- Joins a guide post to the underside of a robot's lifting frame. Four per robot, 1200 a year.
- Datum: the frame's machined seat, which faces down and has a 16 mm hole.
- The post is hardened steel, 24.98 mm in diameter and 128 mm long, with an M10 thread in its upper end. Its lower end must lie 134 mm below the seat.
- The post finds its own place in its bush, up to 3 mm off the hole's centre, and is fixed there from above.
- With the lift down, the bush's top is 32 mm below the seat. A soft ring, 30 × 42 × 2 mm, must sit between them on this part.
- Raised, the post takes up to 1 kN sideways, 112 mm below the seat. Resting on the stop, this part carries 4 kN.

The post must stand square to the seat but be free to shift before it is fixed. A cup does both: the post is pressed in, and the cup's flat back slides on the seat until an M10 screw pulls post, cup and frame together.

I turn it from S235 bar, 50 mm in diameter and 30 mm long, which leaves 2 mm for the soft ring. The bore is 24.96 mm, a 0.02 mm press, and 24 mm deep. Its 6 mm floor stops the post at the required height, and an 11 mm hole passes the screw. The back is faced square to the bore.

The side load tips the cup with 1 kN × 112 mm = 112 N m. An M10 screw clamps with roughly 25 kN, and on a 50 mm disc the back begins to lift only at 25 kN × 50/8 mm = 156 N m.

The mouth keeps a flat from 27 to 48 mm for the ring.

The model, in build123d:

```python
"""Post socket. A cup whose floor stops the pressed-in post; its back is clamped on the frame's faced seat. The mouth lies on z = 0 and faces down; the back meets the seat at z = 30"""

from build123d import *

SHAFT_PLAY = 0.02
SEAT_PRESS = 0.02
POST_D, SOCKET_D, SOCKET_L, SOCKET_DEPTH = 25, 50, 30, 24
SOCKET_BORE = POST_D - SHAFT_PLAY - SEAT_PRESS
CLEAR = {3: 3.4, 4: 4.5, 5: 5.5, 6: 6.6, 8: 9, 10: 11}
LOW = (Align.CENTER, Align.CENTER, Align.MIN)


def rims(part, *circles):
    """The circular edges round z with these (radius, z)."""
    return [e for e in part.edges().filter_by(GeomType.CIRCLE) if any(abs(e.radius - r) < 1e-3 and (e.arc_center - Vector(0, 0, z)).length < 1e-3 for r, z in circles)]


with BuildPart() as socket:
    Cylinder(SOCKET_D / 2, SOCKET_L, align=LOW)
    Cylinder(SOCKET_BORE / 2, SOCKET_DEPTH, align=LOW, mode=Mode.SUBTRACT)
    Hole(CLEAR[10] / 2)
    chamfer(rims(socket, (SOCKET_BORE / 2, 0), (SOCKET_D / 2, 0)), 1)

result = socket.part
```
